Along the back of a 62 kg transformer runs a foot that carries half the weight to a cabinet floor, helps to squeeze the core's lower yoke, and takes the earth connections. From the floor, mid-length and the core's flat rear face: two M8 clamping studs in 10 mm sleeves come through at 36 mm height, 102 mm either side; two M8 floor bolts stand 25 mm behind the face, 152.5 mm either side; a self-clinching M6 earth stud sits at mid-length at 36 mm height, and an M6 bonding stud passes through at 11 mm. The coils overhang from 71 mm up, the foot may be 400 mm long and reach 70 mm back, and 600 are made a year.

One folded sheet can do all three jobs. At 600 a year, laser and press brake avoid a press tool, and 2 mm DC01 folds at an inside radius of 2 mm.

The web is 58 mm high, so it covers most of the yoke and stays 13 mm below the coils. The sole reaches 50 mm back, and a lip at the top and a toe at the end, both 10 mm, stiffen the 356 mm length. Weight alone is no problem: 310 N on the 329 x 2 mm of web left beside the holes is 0.5 MPa.

The stud holes are 10.5 mm, to pass the 10 mm sleeves. The floor slots are 10 x 20 mm, long from front to back, which takes up error in the bolts' spacing. The clinch stud has a 6 mm seat, drilled and reamed after folding, and the bonding stud a 7 mm hole. Zinc plating protects the steel and still conducts.

The model, in FreeCAD:

```python
"""Rear foot."""

import FreeCAD as App
import Part
from FreeCAD import Vector

YOKE = 70
STACK = 80
CORE_Z = 1
CLAMP_L, CLAMP_T, LIP = 356, 2, 10
FOOT_W = 50
FOOT_H = 58
FIXING_X, FIXING_Y, FIXING_SLOT = 305, 130, (20, 10)  # centres of the transformer's four M8 floor bolts, two to a foot, and their slots
STUD_X, STUD_HOLE = 102, 10.5
LOW_Z = CORE_Z + YOKE / 2
EARTH_NUT = (6, 10, 5.2)
LINK_Z = 11
LINK_HOLE = 7


def edges_at(shape, centres):
    """Edges with their middles at the given points."""
    return [e for e in shape.Edges if any(e.CenterOfMass.distanceToPoint(c) < 1e-3 for c in centres)]


def folded_foot():
    """Bent with an inside radius of one thickness, and its free corners rounded."""
    t = CLAMP_T
    # Outline of the sheet (y, z): top lip, web, sole, toe
    outer = [(LIP, FOOT_H), (0, FOOT_H), (0, 0), (FOOT_W, 0), (FOOT_W, LIP)]
    inner = [(FOOT_W - t, LIP), (FOOT_W - t, t), (t, t), (t, FOOT_H - t), (LIP, FOOT_H - t)]
    points = [Vector(-CLAMP_L / 2, y, z) for y, z in outer + inner]
    sheet = Part.Face(Part.makePolygon(points + points[:1])).extrude(Vector(CLAMP_L, 0, 0))

    sheet = sheet.makeFillet(t, edges_at(sheet, [Vector(0, y, z) for y, z in inner[1:-1]]))
    sheet = sheet.makeFillet(2 * t, edges_at(sheet, [Vector(0, y, z) for y, z in outer[1:-1]]))

    ends = [(LIP, FOOT_H - t / 2), (FOOT_W - t / 2, LIP)]
    corners = [Vector(end * CLAMP_L / 2, y, z) for end in (-1, 1) for y, z in ends]
    return sheet.makeFillet(t, edges_at(sheet, corners))


def web_hole(x, z, diameter):
    return Part.makeCylinder(diameter / 2, CLAMP_T, Vector(x, 0, z), Vector(0, 1, 0))


def sole_slot(x, y):
    """Slot through the sole, long in y."""
    length, width = FIXING_SLOT
    r = width / 2
    h = length / 2 - r
    a, b = Vector(x + r, y - h, 0), Vector(x + r, y + h, 0)
    c, d = Vector(x - r, y + h, 0), Vector(x - r, y - h, 0)
    outline = Part.Wire([
        Part.LineSegment(a, b).toShape(),
        Part.Arc(b, Vector(x, y + length / 2, 0), c).toShape(),
        Part.LineSegment(c, d).toShape(),
        Part.Arc(d, Vector(x, y - length / 2, 0), a).toShape(),
    ])
    return Part.Face(outline).extrude(Vector(0, 0, CLAMP_T))


def make_front_foot():
    foot = folded_foot()
    for side in (-1, 1):
        foot = foot.cut(web_hole(side * STUD_X, LOW_Z, STUD_HOLE))
        foot = foot.cut(sole_slot(side * FIXING_X / 2, (FIXING_Y - STACK) / 2))
    return foot


foot = make_front_foot()
foot = foot.cut(web_hole(0, LOW_Z, EARTH_NUT[0]))  # seat of the earth stud
foot = foot.cut(web_hole(0, LINK_Z, LINK_HOLE))

result = foot
Part.show(result)
```
